The back of a robot's hand needs a cover over its circuit board. Datum: the wrist's centre, with x toward the back and z negative toward the fingers.

- Palm plate: back face at x 10, 3 mm thick, with M2 threads on the centre line at z −55 and 19 mm to each side at z −124.
- Board: 46 mm wide, from z −69 to −113, outer face at x 13.7. Keep 1.5 mm off its edges. Plugs and leads reach x 16 from its wrist edge to z −80, within 15 mm of the centre line.
- Palm-side cover: meets this one at x 4. Its half widths are 20 mm at z −45, 26 at −60, 37 at −78, 42 at −96, 43 at −115 and 42 at −131.
- The wrist flange ends at z −45, and the fingers start moving at z −136. Leads and knuckles need both ends open.

It bears no load beyond a handshake's touch. One design should fit left and right hands. Twenty a year.

The palm-side cover already sets the outline, so this one continues it as a smooth shell that rises to 22 mm over the datum. That leaves over 6 mm above the board's middle, over 3 mm above its plugs and about 2 mm at its corners.

Such a double-curved shell would need a mould for only 20 a year. It is printed in nylon powder instead and painted. PA12 is tough enough for knocks at a wall of 1.6 mm, which thins to about 1.35 mm where the sides flare out from the wrist.

Three posts, 6.8 mm across, run from the skin down to the palm plate. An M2 screw drops into each through a 4.3 mm hole and clamps a foot 2.2 mm thick, so its head lies deep inside and the thin skin isn't pulled.

The shell runs from z −45.3 to −131 and is open at both ends. It stops 0.15 mm short of the seam, so the two covers don't force each other apart. Shape and screws are alike about the centre line, so one piece fits both hands.

The part in FreeCAD (millimetres):

```python
"""Hand back cover."""

import math
import FreeCAD as App
import Part
from FreeCAD import Vector

CLEAR = {2: 2.4, 2.5: 2.9, 3: 3.4, 4: 4.5, 5: 5.5, 6: 6.6, 8: 9}
COUNTERBORE = {2: 4.3, 2.5: 5, 3: 6, 4: 8, 5: 9.5, 6: 11, 8: 14}
KNUCKLE_X = 6
PLATE_X = -2
PALM_PLATE_T, KNUCKLE_T, PALM_COVER_WALL, POST_D = 3, 3, 1.6, 6.8
PALM_ROWS = [(-45.3, 20, -20, 20, 2), (-60, 26, -21, 21, 2.4), (-78, 37, -22, 22, 3.2), (-96, 42, -22, 22, 4), (-115, 43, -21, 20, 4.5), (-131, 42, -19, 17, 5)]
BACK_COVER_SCREWS, COVER_FOOT = [(0, -55), (-19, -124), (19, -124)], 2.2  # y, z


def sideways(d, length, x, y, z):
    """A cylinder that runs along +x from the point given."""
    cylinder = Part.makeCylinder(d / 2, length)
    cylinder.Placement = App.Placement(Vector(x, y, z), App.Rotation(Vector(1, 1, 1), 120))
    return cylinder


def screw_holes(x, size, grip, sunk):
    """Clearance holes below the seats of cap screws, and counterbores above them."""
    holes = []
    for y, z in BACK_COVER_SCREWS:
        holes.append(sideways(CLEAR[size], grip, x - grip, y, z))
        holes.append(sideways(COUNTERBORE[size], sunk, x, y, z))
    return holes


def oval(z, half_u, v0, v1, fullness, start=0):
    """A rounded section at height z: half_u to each side along y, and v0 to v1 along x. Its ends meet at point start."""
    points = []
    for k in range(24):
        c, s = math.cos(k * math.pi / 12), math.sin(k * math.pi / 12)
        reach = (abs(c) ** fullness + abs(s) ** fullness) ** (-1 / fullness)
        u, v = half_u * reach * s, (v0 + v1) / 2 + (v1 - v0) / 2 * reach * c
        points.append(Vector(v, u, z))
    curve = Part.BSplineCurve()
    curve.interpolate(Points=points, PeriodicFlag=True, Parameters=[float(k) for k in range(25)])
    if start:
        curve.setOrigin(start + 1)
    return Part.Wire([curve.toShape()])


def skin(rows, wall=0, start=0):
    """A smooth body through rows (z, half width, from, to, fullness), thinned all round by wall."""
    sections = [oval(z, half - wall, v0 + wall, v1 - wall, n, start) for z, half, v0, v1, n in rows]
    return Part.makeLoft(sections, True, False, False, 8)


PALM_FACE = KNUCKLE_X + PLATE_X + KNUCKLE_T
PALM_BACK = PALM_FACE + PALM_PLATE_T

seam, plate = PALM_FACE - 3, PALM_BACK
longer = [(PALM_ROWS[0][0] + 0.5, *PALM_ROWS[0][1:]), *PALM_ROWS[1:-1], (PALM_ROWS[-1][0] - 0.5, *PALM_ROWS[-1][1:])]

# the room inside leaves the screw posts standing
room = skin(longer, PALM_COVER_WALL)
for y, z in BACK_COVER_SCREWS:
    room = room.cut(sideways(POST_D, 30, plate, y, z))

# the outer sections close on the palm side, which is cut away, so the outside is one face
shell = skin(PALM_ROWS, 0, 12).cut(room)
shell = shell.cut(Part.makeBox(60, 120, 120, Vector(seam + 0.15 - 60, -60, -150)))
for hole in screw_holes(plate + COVER_FOOT, 2, COVER_FOOT, 30):
    shell = shell.cut(hole)

result = shell
Part.show(result)
```
